This prosthetic thumb swings about an axis along the hand and carries its own motor. Datum, mm: that axis; y from the wrist to the fingers, x outward, z up, thumb spread.

- Micro servo: shaft on the axis, pointing to the wrist and held by the hand. Case x -6 to 16.5, z ±6, front end y = 31. Its ears bear on y = 15.2, with screws at x = -8.5 and 19. Its lead leaves the case at x = -6, y = 29.5.
- The hand offers a round bearing, radius 14.5, y 14.9 to 23.3. Beyond it, for x below 0, the room has a radius of 10.6 up to y = 39.7. There a lug holds a fixed 3 mm pin that reaches back to y = 32.5. Above the axis the lug's side, at x = 6.3, stops the thumb when it is spread; below the axis the lug has a radius of 5.8.
- Swing 104° to the palm, stopped by a face 10 from the axis. A latch then pushes at 117.5° (x toward z), 13 from the axis.
- Grip: up to 48 N at x = 54.
- Grip pads lie along an edge from x = 22, y = 53, at 40° to x, 58 long.
- 50 °C. 60 a year.

48 N at 54 mm is 2.6 N m, far more than a micro servo's shaft should feel. So the root carries a band of 14.3 mm radius and 7.8 mm length that runs in the hand's bearing with 0.2 mm of play, and a 3.2 mm hole at the front turns on the pin. The band ends in a flat face square to the latch's push, which takes 2600 / 13 = 200 N.

Alone, the band's joint to the thumb would be too weak for that. At the pocket's lower inner corner only 3.4 mm is left, over a length of 7.8 mm. A push of 120 N, 7.4 mm from the axis, carries 0.9 of the 2.6 N m across it. The other 1.7 N m bends it: 1700 / (7.8 x 3.4² / 6) = 113 MPa, where PETG bears about 50, so the servo's case would have to prop the band. An aluminium strip, 23 x 7.8 x 2 mm, does that instead: it lies over the case, between the band and the wall opposite. As a strut 14.4 mm above the middle of the joint, it takes 1700 / 14.4 = 118 N. The joint is left with 120 + 118 = 238 N at most, or 9 MPa. The wall, 4 mm thick and 16.8 mm long, bends at 118 x 13.2 / (16.8 x 4² / 6) = 35 MPa, even if only the floor holds it.

The strip goes in once the servo is screwed down, with epoxy at its ends to fill any gap and none on the case. The grip only squeezes it, so the glue needn't be strong, and a blade can lever the strip out when the servo is changed.

The servo drops into a pocket 23 mm long, open at the top, and its ears are screwed to the rear face, into 1.9 mm pilot holes. An opening beside the pocket gives its lead room to loop. In front of the bearing the root has a radius of 10 mm, and its palm side is flat at 10 mm to meet the stop.

I print it in PETG, for the heat, lying on its side. The layers then run along the thumb, and bending doesn't pull them apart. It is 18.5 mm thick in front of the band and thins toward the tip. A slot at the pin's inner end lets a blade lever the pin out.

The part in CadQuery (millimetres):

```python
"""Thumb, spread, where it stands in the hand: its axis lies at x = 48.5, z = 23, and y is as in the brief."""

import math
import cadquery as cq

LEAD_IN = 0.4
PIN_FREE = 3.2
MID_PIN = 15
THUMB_X, THUMB_Z, THUMB_SWING = 48.5, 23, 104
THUMB_ROWS = [
    (36, 13, 69.3, 13, 8.5, 5), (36, 24, 70.5, 23, 8.5, 4.5), (41, 36, 73.5, 31, 8.5, 3.5), (52, 43, 77, 36.5, 8.5, 2.8),
    (61.5, 49.5, 81.5, 40.5, 8.5, 2.3), (72, 54.5, 86.5, 44.5, 8.2, 2.1), (81.7, 63.3, 94.5, 52, 7.8, 2), (90.1, 71.4, 102.5, 60.3, 7.5, 2),
    (97.8, 78.4, 109.3, 68, 7.2, 2), (105.8, 85.4, 114.8, 77.2, 6.4, 2), (112, 89.4, 118, 83.9, 5, 2), (116, 91, 120.2, 87.3, 3.2, 2), (118.3, 90.8, 119.6, 89.7, 1, 2),
]
THUMB_FLAT, THUMB_DEEPER = 10, (2.4, 2.4, 2.4, 1.8, 0.8)  # the palm side of its root, row by row
THUMB_FRONT = 39.4
THUMB_PIN_Y = 47.5
OPEN_STOP = 6.3
BAND_R = 14.3
BAND_FRONT = 23
NOTCH_R = 12.2
EAR_BOSS = (17, 4, 8.3, 8.2)  # beside the servo: from the axis (it starts 1 nearer), width (0.5 more), length, top
LATCH_AT = (17.8, 148)
LATCH_AIM = 15.5
LATCH_BACKLASH = 2
LATCH_REACH = 10.1
MICRO_Y = 31
MICRO_CASE, MICRO_SHORT = (22.5, 12, 22), 6
MICRO_EAR = 15.8
MICRO_HOLES = 27.5
PILOT_22 = 1.9


def running(steps):
    """The distance run at each point, from 0."""
    run = [0]
    for step in steps:
        run.append(run[-1] + step)
    return run


def span_at(run, s):
    """The index of the last point that lies at or before s."""
    return sum(r <= s for r in run) - 1


def section(xa, ya, xb, yb, z0, z1, mid, upper, lower):
    """An upright outline between two points of the plan. Fullness 2 is an ellipse, 6 nearly square."""
    a, b, fine = cq.Vector(xa, ya, mid), cq.Vector(xb, yb, mid), []
    for k in range(361):
        across, up = math.sin(math.radians(k)), -math.cos(math.radians(k))
        n, high = (upper, z1 - mid) if up > 0 else (lower, mid - z0)
        r = (abs(across) ** n + abs(up) ** n) ** (-1 / n)
        fine.append((a + b) * 0.5 + (b - a) * (0.5 * r * across) + cq.Vector(0, 0, high * r * up))
    run = running((q - p).Length for p, q in zip(fine, fine[1:]))
    points = []
    for k in range(28):
        s = run[-1] * k / 28
        i = span_at(run, s)
        points.append(fine[i] + (fine[i + 1] - fine[i]) * ((s - run[i]) / (run[i + 1] - run[i])))

    def way(k):
        return (points[k + 1] - points[k - 1]) * (2 / 3) - (points[k + 2] - points[k - 2]) * (1 / 12)

    spans = ((-5, 5), (5, 23))  # the underside, and the rest
    return cq.Wire.assembleEdges([
        cq.Edge.makeSpline(
            [points[k % 28] for k in range(i, j + 1)],
            tangents=[way(i), way(j)],
            parameters=list(range(j - i + 1)),
            scale=False,
        )
        for i, j in spans
    ])


def even(rows, count, sizes):
    """Rows at even steps, on curves through the given rows that never overshoot them."""
    steps = [math.dist(a[:sizes], b[:sizes]) for a, b in zip(rows, rows[1:])]
    rates = [[(v - u) / h for u, v in zip(a, b)] for a, b, h in zip(rows, rows[1:], steps)]
    slopes = [rates[0], *([2 * p * q / (p + q) if p * q > 0 else 0 for p, q in zip(a, b)] for a, b in zip(rates, rates[1:])), rates[-1]]
    run, out = running(steps), []
    for i in range(count):
        s = run[-1] * i / (count - 1)
        k = min(span_at(run, s), len(steps) - 1)
        t, h = (s - run[k]) / steps[k], steps[k]
        out.append([(1 + 2 * t) * (1 - t) ** 2 * a + t * (1 - t) ** 2 * h * p + t * t * (3 - 2 * t) * b + t * t * (t - 1) * h * q
                    for a, b, p, q in zip(rows[k], rows[k + 1], slopes[k], slopes[k + 1])])
    return out


def skin(rows, count):
    return cq.Workplane(obj=cq.Solid.makeLoft([section(*row) for row in even(rows, count, 6)]))


def lead_hole(d, depth):
    """A hole that goes down from z = 0, with a chamfer at its mouth."""
    return (
        cq.Workplane("XZ")
        .polyline([(0, 0), (0, -depth), (d / 2, -depth), (d / 2, -LEAD_IN), (d / 2 + LEAD_IN, 0)])
        .close()
        .revolve(360, (0, 0, 0), (0, 1, 0))
    )


def polar(r, angle):
    return r * math.cos(math.radians(angle)), r * math.sin(math.radians(angle))


def on_thumb_axis(y):
    """A sketch plane about the thumb's axis; it extrudes toward -y."""
    return cq.Workplane("XZ", origin=(THUMB_X, y, THUMB_Z))


def latch_place(lift):
    """The latch about the thumb's axis: x runs from its pin to its nose."""
    return cq.Location((*polar(*LATCH_AT), 0), (0, 0, 1), LATCH_AIM + lift)


def micro_holes():
    return [MICRO_CASE[0] / 2 - MICRO_SHORT + side * MICRO_HOLES / 2 for side in (-1, 1)]


def make_thumb():
    deeper = [*THUMB_DEEPER, *[0] * len(THUMB_ROWS)]
    rows = [(xa, ya, xb, yb, THUMB_Z - h - more, THUMB_Z + h, THUMB_Z, n, n) for (xa, ya, xb, yb, h, n), more in zip(THUMB_ROWS, deeper)]
    ear, inner = MICRO_Y - MICRO_EAR, -MICRO_SHORT - 0.25
    thumb = skin(rows, 24).intersect(
        cq.Workplane(origin=(0, ear, THUMB_Z - THUMB_FLAT)).box(200, 200, 100, centered=False)
    )

    for radius, rear in ((NOTCH_R, 0), (THUMB_FLAT, BAND_FRONT)):  # the root turns inside the hand
        around = cq.Sketch().push([(-15, 0)]).rect(30, 40).reset().circle(radius, mode="s")
        thumb = thumb.cut(on_thumb_axis(60).placeSketch(around).extrude(60 - rear))

    # the band ends in the face that the latch holds, square to its thrust
    swing = cq.Location((0, 0, 0), (0, 0, 1), THUMB_SWING - LATCH_BACKLASH)
    band = (
        cq.Sketch()
        .circle(BAND_R)
        .push([(inner - 10, 0)])
        .rect(20, 40, mode="i")
        .reset()
        .push([swing * latch_place(0) * cq.Location((LATCH_REACH - 10, 0, 0))])
        .rect(20, 20, mode="s")
        .reset()
    )
    thumb = thumb.union(on_thumb_axis(BAND_FRONT).placeSketch(band).extrude(BAND_FRONT - ear))

    thumb = thumb.union(
        cq.Workplane(origin=(THUMB_X + EAR_BOSS[0] - 1, ear, THUMB_Z))
        .box(EAR_BOSS[1] + 0.5, *EAR_BOSS[2:], centered=False)
    )
    thumb = thumb.cut(
        cq.Workplane(origin=(THUMB_X + OPEN_STOP - 30, THUMB_FRONT, THUMB_Z))
        .box(30, 20, 30, centered=(False, False, True))
    )

    # micro servo pocket, 23 long, open at the top; over the servo an aluminium strip, glued in, props the band
    floor = THUMB_Z - MICRO_CASE[1] / 2 - 0.2
    thumb = thumb.cut(
        cq.Workplane(origin=(THUMB_X + inner, MICRO_Y + 1 - 25, floor))
        .box(MICRO_CASE[0] + 0.5, 25, 20, centered=False)
    )
    # room for the lead's loop, right through so that the swing can't shear it
    thumb = thumb.cut(
        cq.Workplane(origin=(THUMB_X + inner - 10, BAND_FRONT, floor))
        .box(10, MICRO_Y + 1 - BAND_FRONT, 40, centered=(False, False, True))
    )
    # here a blade levers the pin out
    thumb = thumb.cut(
        cq.Workplane(origin=(THUMB_X, THUMB_PIN_Y - MID_PIN + 0.7 - 3, THUMB_Z - 2))
        .box(4, 3, 20, centered=(True, False, False))
    )

    thumb = thumb.cut(
        on_thumb_axis(ear).pushPoints([(x, 0) for x in micro_holes()]).circle(PILOT_22 / 2).extrude(-8.5)
    )
    return thumb.cut(
        lead_hole(PIN_FREE, 8.5)
        .rotate((0, 0, 0), (1, 0, 0), -90)
        .translate((THUMB_X, THUMB_FRONT, THUMB_Z))
    )


result = make_thumb()
```
